The cam decides when a pool cleaner turns. Once per revolution, about 40 s, it should let a spring-loaded roller drop by 6 mm twice, for unlike times. While the roller is down the cleaner spins 12° for each degree of cam; while it is up it drives 19 mm straight. Either drive holds with the roller up to 0.6 mm off its place. We want runs over 2 m, and turns well over 90°.

It runs loose on a 5 mm stainless shaft. Measured from its inner end: a 15-tooth pinion, module 1.25, shifted out by 0.3, drives it between −1 and 5, from a shaft 25 mm away. A wall supporting that shaft ends at 14.2. The roller, 10 across and 6 wide, is centred at 18.8, with its axis 31 mm from yours when up. Another wall stands at 22.2. The roller presses with up to 53 N when up and 20 N when down. Wet, no grease, 30,000 a year.

Roller centre and radius give a high land of 26 mm, and the drop a low one of 20 mm. The low lands span 10° and 15°. The roller meets the ramps early and is fully down for only 4° and 9°, but at the ends of the low lands it is just 0.5 mm up and the cleaner still spins. So even without the ramps the turns are about 120° and 180°. Ramps of 21° leave high lands of 120° and 130°, or 2.3 and 2.4 m.

A ramp costs up to 53 N × 6 mm per 21° = 0.9 N m before friction. Shorter ramps would need more and push the roller harder sideways. All corners have a radius of 5.5 mm, just over the roller's 5 mm, so it can roll into the hollows.

At 25 mm centres the gear has 25 teeth. Gear and cam are one acetal moulding, and the toothed barrel, 15.8 mm long, carries the cam past the wall to the roller. The bore is tightest, at 5.2 mm, where barrel and cam meet, close to the roller's load. The inside is cored from the cam's end, which leaves a 2 mm rim that thins to 1.5 mm on the cam's ramps.

The part in CadQuery (millimetres):

```python
"""Cam."""

from math import acos, cos, pi, radians, sin, tan
import cadquery as cq

WALL = 2.4
RIB = 2.0
DRAFT = 0.7  # degrees
CORNER, TIGHT_CORNER = WALL / 2, WALL / 4  # inside corners: between walls; at ribs, or where a neighbour runs close
LEAD_IN = 0.5
MODULE, PRESSURE_ANGLE, BACKLASH, SHIFT = 1.25, 20, 0.3, 0.3
STUB_FORM = (0.85, 1.15)
CAM_TEETH = 25
PIN_D = 5
HUB_R = 4.8
CAM_GEAR_LONG = 15.8
CAM_WIDE = 6
CAM_R = 26
CAM_LIFT = 6
CAM_DIPS, CAM_RAMP = ((-5, 10), (170, 15)), 21  # degrees: middle and length of each low land
FOLLOWER_R = 5
BORE_R = PIN_D / 2 + 0.1


def lean(length, draft=DRAFT):
    """What a drafted face gives way over that length."""
    return abs(length) * tan(radians(draft))


def polar(r, angle):
    return r * cos(radians(angle)), r * sin(radians(angle))


def post(r, zs, draft=DRAFT):
    """A round of radius r at zs[0] that narrows toward zs[1]."""
    long = zs[1] - zs[0]
    return cq.Workplane(cq.Solid.makeCone(r, r - long * tan(radians(draft)), long, cq.Vector(0, 0, zs[0])))


def tapered(lower, upper):
    """A ruled solid between two like outlines."""
    return cq.Workplane(cq.Solid.makeLoft([lower, upper], True))


def gear_outline(teeth, shift, grow, z):
    """Involute teeth, the first on +x, grown all round by grow."""
    angle = radians(PRESSURE_ANGLE)
    pitch = MODULE * teeth / 2
    base = pitch * cos(angle)
    addendum, dedendum = STUB_FORM
    tip, root = pitch + MODULE * (shift + addendum) + grow, pitch + MODULE * (shift - dedendum) + grow
    thick = MODULE * (pi / 2 + 2 * shift * tan(angle)) - BACKLASH / 2 + 2 * grow / cos(angle)
    middle = (base + tip) / 2

    def flank(r, tooth, side):
        roll = acos(min(base / r, 1))
        half = thick / (2 * pitch) + tan(angle) - angle - tan(roll) + roll
        turn = 2 * pi * tooth / teeth + side * half
        return r * cos(turn), r * sin(turn)

    gear = cq.Workplane("XY", origin=(0, 0, z)).moveTo(*flank(root, 0, -1))
    for k in range(teeth):
        if k:
            gear = gear.lineTo(*flank(root, k, -1))
        gear = (
            gear.lineTo(*flank(base, k, -1))
            .threePointArc(flank(middle, k, -1), flank(tip, k, -1))
            .lineTo(*flank(tip, k, 1))
            .threePointArc(flank(middle, k, 1), flank(base, k, 1))
            .lineTo(*flank(root, k, 1))
        )
    return gear.close().val()


def drafted_gear(teeth, shift, zs, true_at):
    """Teeth that are true to size at true_at and smaller toward zs[1]."""
    way = 1 if zs[1] > zs[0] else -1
    return tapered(*[gear_outline(teeth, shift, way * (true_at - z) * lean(1), z) for z in zs])


def gear_bore(long, waist, r=BORE_R):
    """Two core pins meet at its narrowest, near the roller; each end has a lead-in."""
    near, far = r + lean(waist), r + lean(long - waist)
    return (
        cq.Workplane("XZ")
        .polyline([(0, 0), (near + LEAD_IN, 0), (near, LEAD_IN), (r, waist), (far, long - LEAD_IN), (far + LEAD_IN, long), (0, long)])
        .close()
        .revolve(360, (0, 0, 0), (0, 1, 0))
    )


def root_radius(teeth, shift=0):
    return MODULE * (teeth / 2 + shift - STUB_FORM[1])


def cam_outline(inset, z):
    """High lands for straight runs, and two low lands of unlike length for unlike turns."""
    high, low = CAM_R - inset, CAM_R - CAM_LIFT - inset
    first, first_long = CAM_DIPS[0]
    cam = cq.Workplane("XY", origin=(0, 0, z)).moveTo(*polar(low, first - first_long / 2))
    for (middle, long), (following, next_long) in zip(CAM_DIPS, (CAM_DIPS[1], (first + 360, first_long))):
        start, end = middle + long / 2 + CAM_RAMP, following - next_long / 2 - CAM_RAMP
        cam = (
            cam.threePointArc(polar(low, middle), polar(low, middle + long / 2))
            .lineTo(*polar(high, start))
            .threePointArc(polar(high, (start + end) / 2), polar(high, end))
            .lineTo(*polar(low, end + CAM_RAMP))
        )
    face = cq.Face.makeFromWires(cam.close().val(), [])
    return face.fillet2D(FOLLOWER_R + 0.5, face.Vertices()).outerWire()


def make_cam():
    top, hollow_r = CAM_GEAR_LONG + CAM_WIDE, root_radius(CAM_TEETH, -SHIFT) - RIB
    gear = drafted_gear(CAM_TEETH, -SHIFT, (CAM_GEAR_LONG, 0), 3)
    plate = tapered(cam_outline(-lean(CAM_WIDE) / 2, CAM_GEAR_LONG), cam_outline(lean(CAM_WIDE) / 2, top))

    # the corner where the teeth meet the cam
    reach = CAM_R - CAM_LIFT - 3
    gear_end = cq.selectors.BoxSelector((-reach, -reach, CAM_GEAR_LONG - 0.1), (reach, reach, CAM_GEAR_LONG + 0.1))
    cam = gear.union(plate).edges(gear_end).fillet(TIGHT_CORNER)

    recess = tapered(cam_outline(RIB + 0.1, CAM_GEAR_LONG + WALL), cam_outline(RIB, top))
    recess = recess.faces("<Z").edges().fillet(CORNER)
    hub = post(HUB_R + 0.2, (1, top))
    hollow = post(hollow_r, (WALL, top), draft=-DRAFT).cut(hub)
    hollow = hollow.faces("<Z").edges().fillet(CORNER)

    return cam.cut(recess).union(hub).cut(hollow).cut(gear_bore(top, CAM_GEAR_LONG))


result = make_cam()
```
